We need the barrel of a 10x microscope objective, 3,000 a year, to hold two cemented doublets: one 12.5 mm across with 35 mm focal length, one 10 mm across with 25 mm, each with its flat side toward the specimen. It screws into a nosepiece port with the RMS thread, 20.3 x 0.706 mm and at most 5 mm long, and seats on a flat shoulder; the specimen lies 45 mm below that shoulder, and a 180 mm tube lens follows above. The next objectives are 24 mm across, their axes 25.9 mm away at the shoulder and spreading downward, and users swing the barrel over slides and wipe it with ethanol.

Both lenses must sit square on the axis of the thread, so the barrel is turned. Brass threads cleanly and takes chrome, which stands ethanol.

The bores widen toward the thread: 8.5, 10.02 and 12.52 mm. Both lenses therefore drop in from that end, small one first, each onto its own shoulder with 0.02 mm for centring.

The seats lie 36.1 and 23.3 mm below the shoulder, 12.8 mm apart. The lenses are 5.5 and 5 mm thick in the middle, the larger first, so with glass of index 1.55 their principal planes lie 12.8 + 5.5/1.55 - 5 = 11.3 mm apart. Together the lenses have 1 / (1/35 + 1/25 - 11.3/875) = 18.0 mm focal length, and 180 / 18.0 gives the nominal 10x. The lower seat puts the focus at 45 mm.

Outside, 24 mm leaves 1.9 mm to each neighbour. The barrel ends 39 mm down, so 6 mm stays free above the specimen, and its last 3 mm taper from 18 to 13 mm. The thread is 3.7 mm long above a 19.3 mm relief, 4.8 mm in all, so the shoulder seats fully.

The part in FreeCAD (millimetres):

```python
"""Barrel 10x."""

import FreeCAD as App
import Part
from FreeCAD import Vector

LENS_FIT = 0.02
RMS = 20.3
RMS_L = 4.8
OBJECTIVE_D = 24


def contour(z, *steps):
    """(r, z) corners from z upward. A step is (diameter, up to z) or (diameter, tapering to, up to z)."""
    points = []
    for *d, top in steps:
        points += [(d[0] / 2, z), (d[-1] / 2, top)]
        z = top
    return list(dict.fromkeys(points))


def turned(outside, bore, edge=0.3):
    """Revolves an outside and a bore about z, and breaks the square outer corners."""
    outer = contour(*outside)
    ring = [Vector(r, 0, z) for r, z in outer + contour(*bore)[::-1]]
    corners = []
    for i, b in enumerate(ring):
        a, c = ring[i - 1], ring[(i + 1) % len(ring)]
        seat = len(outer) < i < len(ring) - 1
        come, go = (b - a).normalize(), (c - b).normalize()
        size = round(min(edge, (b - a).Length / 3, (c - b).Length / 3), 2)
        if not seat and go.cross(come).y > 0.999:
            corners += [b - come * size, b + go * size]
        else:
            corners.append(b)
    profile = Part.Face(Part.makePolygon(corners + corners[:1]))
    return profile.revolve(Vector(0, 0, 0), Vector(0, 0, 1), 360)


SEATS_10X = (-36.1, -23.3)
RMS_SPIGOT = ((19.3, 1.1), (RMS, RMS_L))

barrel = turned(
    (-39, (13, 18, -36), (OBJECTIVE_D, 0), *RMS_SPIGOT),
    (-39, (8.5, SEATS_10X[0]), (10 + LENS_FIT, SEATS_10X[1]), (12.5 + LENS_FIT, RMS_L)),
)

result = barrel
Part.show(result)
```
